Twelve of these gears go into each robot, 120 a year, in the two-stage planetary drives of its wheels. One design has to work in both stages.

Each gear turns freely on a fixed 6 mm steel pin. It meshes with a steel sun of module 1 and 21 teeth, 12.5 mm wide, on a 21 mm centre distance, and with a steel ring of 63 teeth. The pressure angle is 20°. The faces on either side are 13.6 mm apart. The pin stands 12 mm out of one of them, with a 0.6 mm chamfer at its free end.

In the slower stage, each mesh carries 68 N and the gear turns at 95 rpm on its pin. In the faster one it is 17 N and 380 rpm. Both directions are used. The drive is greased and sealed, and people work beside it, so it should run quietly.

The sun, ring and centre distance leave one tooth count: (63 − 21) / 2 = 21, module 1. What remains is the material, width and fit.

Acetal runs quietly against steel and serves as its own bearing on the pin, so no bush is needed. With teeth 12.5 mm wide, as on the sun, 68 N bends them at 68 / (12.5 × 1 × 0.33) = 16 MPa, which is moderate for acetal. That width leaves 1.1 mm between the side faces.

Two meshes load the pin with 136 N. The pin stops short of the far face, so a gear that lies against that face bears on only 12.5 − (13.6 − 12 + 0.6) = 10.3 mm of it, at 136 / (6 × 10.3) = 2.2 MPa. At 95 rpm the bore slides at 0.03 m/s, an easy duty with grease. The faster stage has a quarter of the load at four times the speed. The bore is 6.1 mm, for free running.

The blank is turned and reamed from rod, then hobbed on its bore, so the teeth run true to it. They are cut 0.1 mm thin for backlash.

The model, in CadQuery:

```python
"""Planet gear."""

import math
import cadquery as cq

SUN_TEETH = 21
PLANET_W = 12.5
BACKLASH = 0.1
PIN_D = 6


def polar(r, angle):
    return r * math.cos(math.radians(angle)), r * math.sin(math.radians(angle))


def involute(teeth, root, tip, thinner, steps=2):
    """For each tooth of module 1 and 20 degrees, the points of both flanks from root to tip."""
    base = teeth / 2 * math.cos(math.radians(20))
    unwound = lambda r: math.degrees(math.tan(a := math.acos(min(base / r, 1))) - a)
    half = lambda r: math.degrees((math.pi / 2 - thinner) / teeth) + unwound(teeth / 2) - unwound(r)
    start = max(root, base)
    radii = [root] * (root < base) + [start + (tip - start) * k / steps for k in range(steps + 1)]
    return [[[polar(r, 360 * n / teeth + side * half(r)) for r in radii] for side in (-1, 1)] for n in range(teeth)]


def gear(teeth, width, thinner=BACKLASH):
    """A spur gear with a tooth on +x."""
    root, tip = teeth / 2 - 1.25, teeth / 2 + 1
    flanks = involute(teeth, root, tip, thinner)
    outline = cq.Workplane("XY").moveTo(*flanks[0][0][0])
    for n, (rising, falling) in enumerate(flanks):
        if len(rising) > 3:
            outline = outline.lineTo(*rising[1])
        outline = (
            outline.threePointArc(rising[-2], rising[-1])
            .threePointArc(polar(tip, 360 * n / teeth), falling[-1])
            .threePointArc(falling[-2], falling[-3])
        )
        if len(falling) > 3:
            outline = outline.lineTo(*falling[0])
        outline = outline.threePointArc(polar(root, 360 * (n + 0.5) / teeth), flanks[(n + 1) % teeth][0][0])
    return outline.close().extrude(width)


planet = gear(SUN_TEETH, PLANET_W).faces(">Z").workplane(origin=(0, 0, PLANET_W)).hole(PIN_D + 0.1)

result = planet
```
